Please design the side frame of a walking exoskeleton's backpack. Each pack has two, so 60 a year. Measure y rearward and z up from the hip axis. The holes in beam, back plate and cover lie 6 mm in from the pack's side.

- Cross beam: its rear face is y 174, z 82 to 122, with M6 clearance holes at z 90 and 114.
- Back plate: its rear face is y 161.5, with M4 clearance holes at z 145, 205, 290 and 385.
- Two rails butt against the inner side at y 167.5, z 224 and 310.5, each with an M4 thread in its end.
- A bent cover lies on z 82, y 248 and z 404, with 25 mm inside bends. Its M4 holes are at y 200 above and below, and at z 120 and 365 behind.
- A handle takes M5 screws through the cover at z 170 and 290.
- A cable socket with an M16 × 1.5 thread, 12 long, enters from outside at y 208, z 128.

The lower rail pulls forward with 535 N. The wearer carries the pack, so mass counts.

Every neighbour screws to an edge or a side of this frame, so it is one plate milled from 6061-T6. It is 12 mm thick, which gives the socket its full thread and leaves room for M6 threads in the edge.

The outline follows the neighbours. The front edge steps back from y 161.5 to 174 behind the beam, with a 6.5 mm corner at z 129, and the rear corners have the cover's 25 mm radius.

The load is small. At z 155 the rail's pull bends the frame by 535 × 69 = 37 N m. Edge strips about 6 mm deep and 80 apart carry that with some 6 MPa. So both sides are pocketed 5 mm deep, down to a 2 mm web. The pockets stop short of each tapped hole and of the socket, where the plate keeps its full thickness. Their 6.5 mm corners suit an ordinary end mill.

CAD program (CadQuery, mm):

```python
"""Upright. A side of the backpack, lying flat: its x is the frame's y, its y the frame's z."""

import cadquery as cq

LUG_TOP = 82
BLEND = 6.5  # inside corners of milled outlines
FRAME_H = 40
FRAME_Z = LUG_TOP + FRAME_H / 2
BACK_Y = 160
BRIDGE_T = 14
FRAME_BOLT_Z = 12
PACK_Y = 248
PACK_TOP = 404
PACK_ROUND = 25
UPRIGHT_T = 12
BACK_T = 1.5
NOTCH_Z = 129
UPRIGHT_WEB = 2
UPRIGHT_POCKETS = [(177, 233, 146, 388), (168, 210, 153, 198), (168, 210, 232, 283), (168, 210, 318, 378), (222, 242, 128, 162), (200, 242, 178, 282), (200, 242, 298, 357), (194, 234, 96, 111)]
PACK_SOCKET = (208, 128)
SOCKET_THREAD = 16
BACK_BOLT_Z, COVER_BOLT_Z, HANDLE_Z, COVER_BOLT_Y = (145, 205, 290, 385), (120, 365), (170, 290), 200
RAIL_Z = (224, 310.5)
RAIL_T = 12
RAIL_Y = BACK_Y + BACK_T + RAIL_T / 2
PITCH = {3: 0.5, 4: 0.7, 5: 0.8, 6: 1.0, 8: 1.25}


def tapped(body, points, way, d, deep):
    """Blind tapped holes: the thread, and the drill two pitches further."""
    for x, y in points:
        start, direction = cq.Vector(x, y, 0), cq.Vector(*way, 0)
        body = body.cut(cq.Workplane(obj=cq.Solid.makeCylinder(d / 2, deep, start, direction)))
        body = body.cut(cq.Workplane(obj=cq.Solid.makeCylinder((d - PITCH[d]) / 2, deep + 2 * PITCH[d], start, direction)))
    return body


RAIL_BOLTS = [(RAIL_Y, z) for z in RAIL_Z]
UPRIGHT_TAPS = [([(BACK_Y + BACK_T, z) for z in BACK_BOLT_Z], (1, 0), 4, 10), ([(BACK_Y + BRIDGE_T, FRAME_Z + z) for z in (-FRAME_BOLT_Z, FRAME_BOLT_Z)], (1, 0), 6, 14),
                ([(PACK_Y, z) for z in COVER_BOLT_Z], (-1, 0), 4, 9), ([(PACK_Y, z) for z in HANDLE_Z], (-1, 0), 5, 10), ([(COVER_BOLT_Y, PACK_TOP)], (0, -1), 4, 9), ([(COVER_BOLT_Y, LUG_TOP)], (0, 1), 4, 9)]

front, notch = BACK_Y + BACK_T, BACK_Y + BRIDGE_T
upright = (
    cq.Workplane("XY", origin=(0, 0, -UPRIGHT_T / 2))
    .polyline([(notch, LUG_TOP), (PACK_Y, LUG_TOP), (PACK_Y, PACK_TOP), (front, PACK_TOP), (front, NOTCH_Z), (notch, NOTCH_Z)])
    .close()
    .extrude(UPRIGHT_T)
    .edges("|Z and >X")
    .fillet(PACK_ROUND)
    .edges("|Z")
    .edges(cq.selectors.NearestToPointSelector((notch, NOTCH_Z, 0)))
    .fillet(BLEND)
)

for y0, y1, z0, z1 in UPRIGHT_POCKETS:
    pocket = (
        cq.Workplane("XY")
        .box(y1 - y0, z1 - z0, (UPRIGHT_T - UPRIGHT_WEB) / 2, centered=False)
        .edges("|Z")
        .fillet(BLEND)
    )
    for bottom in (-UPRIGHT_T / 2, UPRIGHT_WEB / 2):
        upright = upright.cut(pocket.translate((y0, z0, bottom)))

upright = (
    upright.copyWorkplane(cq.Workplane("XY", origin=(0, 0, UPRIGHT_T / 2)))
    .pushPoints([PACK_SOCKET])
    .hole(SOCKET_THREAD)  # M16 x 1.5 for the leg's socket
    .pushPoints(RAIL_BOLTS)
    .hole(4.5)
)
for points, way, d, deep in UPRIGHT_TAPS:
    upright = tapped(upright, points, way, d, deep)

result = upright
```
